- The hollow core of a water cannon's swivel. Water at 10 bar passes through; core and housing turn against each other. Used for both pan and tilt.
- Datum: face of the base, distances along the axis in mm.
- Base: 86 recess, 4.4 deep, with an 80 × 3 O-ring at its bottom, 75 waterway, eight M6 threads on a 106 circle, the first 22.5° from the key.
- Wiper lip on 90, from 12.7 to 16.7.
- Two ball bearings, 85 bore, at 17 to 30 and 56 to 69, then a circlip 85 × 3.
- Worm wheel between the bearings, driven by a 6 × 6 × 22 key centred at 43.
- Running O-ring, 80 inside, at 79.2. The ring that holds it turns with the housing, and has a lip of 75 bore across the core's end, from 82.8. The next piece begins at 84.
- Two 8 mm stop pins, radial, 56.5° each side of the key, at 6. Only tilt has them; on pan the flange sits in a 122 recess and the holes stay empty.
- Loads: 5 kN of water thrust, 570 Nm of bending, 240 Nm of torque.

Everything is round but the key seat, so it is turned from 6061-T6, which is light and stands water well.

But for the circlip's groove, the diameters only step down from the base, so each part slides on from the free end: flange 121, wiper land 90, bearing seat 85.012, seal land 80. The bearings thus pass the seal land without scratching it. An 85.9 pilot, 2 long, centres the flange in the base.

The bore is 72, slightly under the waterway's 75, to leave 4 mm of wall under the seal. Between the bearings the 85 × 72 tube sees 570 Nm as about 20 MPa. Thrust reaches the circlip; the 2.9 mm collar beyond its groove shears at 5,000 / (π × 81.5 × 2.9) = 7 MPa.

The key lies 3 deep. At 240 Nm its flank presses with about 120 MPa, below half the yield. The stop pins press into 7.98 holes, 16 deep, in the flange's rim.

The part in CadQuery (millimetres):

```python
"""Swivel spigot. The seal's land is stepped down, so the bearings pass it freely. The water's 5 kN shear the collar beyond the circlip with 7 MPa."""

import cadquery as cq

SIDES = (-1, 1)
CLEAR = {3: 3.4, 4: 4.5, 5: 5.5, 6: 6.6, 8: 9, 10: 11, 12: 13}
SUNK_HEAD = 2.24  # ISO 10642: head over thread
SEAT_GRIP = 0.012
JOINT_RECESS = 86
PILOT_H = 2
ELEVATION = 45
TILT_RANGE = (-5, 90)
WATERWAY_BORE = 75
CAST_FLANGE_T = 12
SMALL_FLANGE_D, SMALL_FLANGE_SCREWS = 121, (8, 106, 22.5)
TILT_STOP = (67.5, -2.5)
TILT_LUG_GAP = 9
STOP_PIN_HOLE = (7.98, 16)
SWIVEL_L = 84
SWIVEL_BEARING = (85, 110, 13)
SWIVEL_BEARINGS_AT = (17, 56)
CIRCLIP = (81.5, 97, 3)
SWIVEL_SEAL = (80, 3)
SWIVEL_STEP = 75
SWIVEL_WIPER = (90, 102, 4)
CIRCLIP_AT = SWIVEL_BEARINGS_AT[1] + SWIVEL_BEARING[2]
SWIVEL_KEY = (6, 6, 22)
SWIVEL_KEY_SEAT = 39.5
WORM_Z = 43

TILT_LUGS = [TILT_STOP[1] + ELEVATION - limit - side * TILT_LUG_GAP for side, limit in zip(SIDES, TILT_RANGE)]

seat, groove, end = SWIVEL_BEARING[0] + SEAT_GRIP, CIRCLIP_AT + CIRCLIP[2] + 0.1, SWIVEL_L - 1.5
edge = 0.5
pilot_r = (JOINT_RECESS - 0.1) / 2
flange_r = SMALL_FLANGE_D / 2
wiper_r = SWIVEL_WIPER[0] / 2
seat_r = seat / 2
circlip_r = CIRCLIP[0] / 2
seal_r = SWIVEL_SEAL[0] / 2
bore_r = (WATERWAY_BORE - 3) / 2

# Half section (radius, height); square outer corners get a lead-in
profile = [
    (pilot_r - edge, -PILOT_H), (pilot_r, -PILOT_H + edge), (pilot_r, 0),
    (flange_r - edge, 0), (flange_r, edge), (flange_r, CAST_FLANGE_T - edge), (flange_r - edge, CAST_FLANGE_T),
    (wiper_r, CAST_FLANGE_T), (wiper_r, SWIVEL_BEARINGS_AT[0] - edge), (wiper_r - edge, SWIVEL_BEARINGS_AT[0]),
    (seat_r, SWIVEL_BEARINGS_AT[0]), (seat_r, CIRCLIP_AT - edge), (seat_r - edge, CIRCLIP_AT),
    (circlip_r, CIRCLIP_AT), (circlip_r, groove),
    (seat_r - edge, groove), (seat_r, groove + edge), (seat_r, SWIVEL_STEP - edge), (seat_r - edge, SWIVEL_STEP),
    (seal_r, SWIVEL_STEP), (seal_r, end - 1.5), (seal_r - 0.75, end),
    (bore_r + edge, end), (bore_r, end - edge), (bore_r, -PILOT_H + edge), (bore_r + edge, -PILOT_H),
]
spigot = cq.Workplane("XZ").polyline(profile).close().revolve(360, (0, 0), (0, 1))

# Key seat
spigot = spigot.cut(
    cq.Workplane("YZ", origin=(SWIVEL_KEY_SEAT, 0, WORM_Z))
    .slot2D(SWIVEL_KEY[2], SWIVEL_KEY[0], 90)
    .extrude(SWIVEL_KEY[1])
)

# Holes for countersunk screws
count, pitch_d, start = SMALL_FLANGE_SCREWS
spigot = (
    spigot.copyWorkplane(cq.Workplane("XY", origin=(0, 0, CAST_FLANGE_T)))
    .polarArray(pitch_d / 2, start, 360, count)
    .cskHole(CLEAR[6], SUNK_HEAD * 6, 90)
)

# Stop pin holes in the flange's rim
pin_hole = (
    cq.Workplane("YZ", origin=(SMALL_FLANGE_D / 2, 0, CAST_FLANGE_T / 2))
    .circle(STOP_PIN_HOLE[0] / 2)
    .extrude(-STOP_PIN_HOLE[1])
)
for lug in TILT_LUGS:
    spigot = spigot.cut(pin_hole.rotate((0, 0, 0), (0, 0, 1), lug))

result = spigot
```
